One tooth of a drone motor's stator carries this winding. The tooth is 3.3 mm wide and 10.9 mm high with its epoxy coat, and the next tooth stands 10° further round. From the motor's axis, wire may lie between 35.7 and 43.75 mm, and it enters through a slot mouth 1.5 mm wide. Twelve such windings in series must link 2.6 mWb, at 43 µWb a turn, and carry 25 A rms for 180 s. The wire has one end at the tooth's root and the other at its tip, both at the same end of the stack. The motor is open to damp air, no winding machine is available, and 21,600 are needed a year.

The turns follow from the flux: 2.6 mWb over twelve windings at 43 µWb a turn is five turns.

The wire should be as thick as the slot mouth allows. Copper of 1.2 mm is 1.3 mm over its enamel and passes the 1.5 mm mouth by hand; 1.4 mm wire would fill it. At 25 A this wire carries 22 A/mm², which only a short peak allows.

The five turns lie in one layer, at a pitch of 1.35 mm, from 37.7 to 43.1 mm from the axis. A single layer leads the wire from root to tip without a crossing. It also leaves about 0.7 mm to the next tooth's coil, where air can pass. At the ends of the stack the wire bends round the tooth in half circles of 2.3 to 2.4 mm radius. It is wound in place, and varnish then holds it and keeps damp out.

CAD program (build123d, mm):

```python
"""Coil."""

from build123d import *

SHEET_T = 0.25
SHEETS = 40
BOND = 0.01
STACK_H = SHEETS * (SHEET_T + BOND)
TOOTH_W = 2.8
COAT_T = 0.25
WIRE_D, ENAMEL, TURNS, TURN_PITCH, COIL_R, COIL_TAIL = 1.2, 0.05, 5, 1.35, 37.7, 0.3
TURN_R = TOOTH_W / 2 + COAT_T + ENAMEL + WIRE_D / 2


def coil_end(last, hand=1):
    """Where the wire comes onto a tooth at its root, or leaves it at its tip."""
    return Vector(COIL_R + last * (TURNS - 1) * TURN_PITCH, hand * (2 * last - 1) * TURN_R, STACK_H + COIL_TAIL)


with BuildPart() as coil:
    with BuildLine() as wire:
        start = coil_end(0)
        for k in range(TURNS):
            x = COIL_R + k * TURN_PITCH
            end = Vector(x, TURN_R, STACK_H) if k < TURNS - 1 else coil_end(1)
            Line(start, (x, -TURN_R, 0))
            ThreePointArc((x, -TURN_R, 0), (x, 0, -TURN_R), (x, TURN_R, 0))
            Line((x, TURN_R, 0), end)
            if k < TURNS - 1:
                start = Vector(x + TURN_PITCH, -TURN_R, STACK_H)
                TangentArc(end, start, tangent=(0, 0, 1))
    with BuildSketch(Plane(coil_end(0))):
        Circle(WIRE_D / 2)
    sweep(path=wire.wire())

result = coil.part
```
